- The link between the shoulder and elbow joints of a small robot arm.
- Two coaxial sockets face each other, 123.8 mm apart from face to face.
- Shoulder socket: bore 79 mm, 10.5 mm deep, in a housing 89 mm across. Eight M4 screws come in radially 5 mm behind its face, the first at 22.5°.
- Elbow socket: bore 67 mm, 8.5 mm deep, in a housing 75 mm across. Six M3 screws, 4 mm behind its face, the first at 30° from the same zero.
- Over the screws each housing is 1.4 mm smaller across, and a rubber band 2 mm thick lies there, right up to the socket's face.
- Three wires pass through the middle and must not chafe.
- Load: 40 N m of bending at rest, 56 N m at peak. This link alone may let the tool, 0.6 m away, sink by at most 0.2 mm.
- People touch it, so no edges.
- 200 a year.

Stiffness decides, not strength. A tube of 66 mm outside and 58 mm inside has a second moment of area of 376,000 mm⁴. Under 40 N m it bends by 40,000 × 124 / (69,000 × 376,000) = 0.19 mrad, or 0.11 mm at the tool. The stress is only 3.5 MPa.

It is turned from 6061-T6 tube in two chuckings. Each end has a spigot 0.04 mm under its socket's bore, 10 and 8 mm long, with radial threads for the joint's screws: eight M4 and six M3. The walls there are 6 and 4.5 mm thick, to give the threads a hold.

Outside, the tube flares in arcs to 89 and 75 mm, the housings' own sizes, so only the rubber bands stand out, by 1.3 mm. At the shoulder end the bore opens to 67 mm through a cone, which takes out needless metal and leaves the wires no step to rub on.

The arcs run smoothly into the tube but meet the 2 mm wide rims at 71° and 65°, which would leave a sharp corner round each, where people touch it. These corners are rounded by 1 mm. Both mouths of the bore stand free inside the housings, and the wires could rub on them if they were square, so they are rounded by 0.5 mm.

The part in CadQuery (millimetres):

```python
"""Upper arm tube."""

import cadquery as cq

SLIP = 0.04
LEAD = 0.4  # lead-in chamfer
MOUTH_R, RIM_R = 0.5, 1  # roundings: of the bore's mouths for the wires, of the rims for hands
UPPER_ARM = 243.65
SHOULDER_OUT = 119.85


class JointSize:
    """One size of joint; its branch ends at b. The other sizes follow from those given."""

    def __init__(self, d, b, screw, count, band):
        self.b, self.screw, self.count, self.band = b, screw, count, band
        self.spigot, self.neck = d - 3 - 2 * screw, d - 1


LARGE = JointSize(d=90, b=SHOULDER_OUT - 56, screw=4, count=8, band=10)
MEDIUM = JointSize(d=76, b=56, screw=3, count=6, band=8)
TUBE_D, TUBE_BORE = 66, 58


def flare_radius(s, long):
    rise = (s.neck - TUBE_D) / 2
    return (rise**2 + (long - 2) ** 2) / (2 * rise)


def ring(d, high):
    return lambda e: e.geomType() == "CIRCLE" and abs(e.radius() - d / 2) < 0.01 and abs(e.Center().z - high) < 0.01


a, b = LARGE, MEDIUM
fa, fb = 18, 9
z = UPPER_ARM - a.b - b.b
mouth = max(a.spigot - 12, TUBE_BORE)

tube = (
    cq.Workplane("XZ")
    .moveTo(mouth / 2, -a.band)
    .lineTo((a.spigot - SLIP) / 2 - LEAD, -a.band)
    .lineTo((a.spigot - SLIP) / 2, LEAD - a.band)
    .lineTo((a.spigot - SLIP) / 2, 0)
    .lineTo(a.neck / 2, 0)
    .lineTo(a.neck / 2, 2)
    .radiusArc((TUBE_D / 2, fa), flare_radius(a, fa))
    .lineTo(TUBE_D / 2, z - fb)
    .radiusArc((b.neck / 2, z - 2), flare_radius(b, fb))
    .lineTo(b.neck / 2, z)
    .lineTo((b.spigot - SLIP) / 2, z)
    .lineTo((b.spigot - SLIP) / 2, z + b.band - LEAD)
    .lineTo((b.spigot - SLIP) / 2 - LEAD, z + b.band)
    .lineTo(TUBE_BORE / 2, z + b.band)
    .lineTo(TUBE_BORE / 2, 8)
    .lineTo(mouth / 2, 0)
    .close()
    .revolve(360, (0, 0, 0), (0, 1, 0))
)

for r, rings in (
    (MOUTH_R, [ring(mouth, -a.band), ring(TUBE_BORE, z + b.band)]),
    (RIM_R, [ring(a.neck, 2), ring(b.neck, z - 2)]),
):
    tube = tube.edges().filter(lambda e: any(on_ring(e) for on_ring in rings)).fillet(r)

for s, high in ((a, -a.band / 2), (b, z + b.band / 2)):
    hole = cq.Workplane("YZ", origin=(s.spigot / 2, 0, high)).circle(s.screw / 2).extrude(-2 * s.screw)
    for k in range(s.count):
        tube = tube.cut(hole.rotate((0, 0, 0), (0, 0, 1), (k + 0.5) * 360 / s.count))

result = tube
```
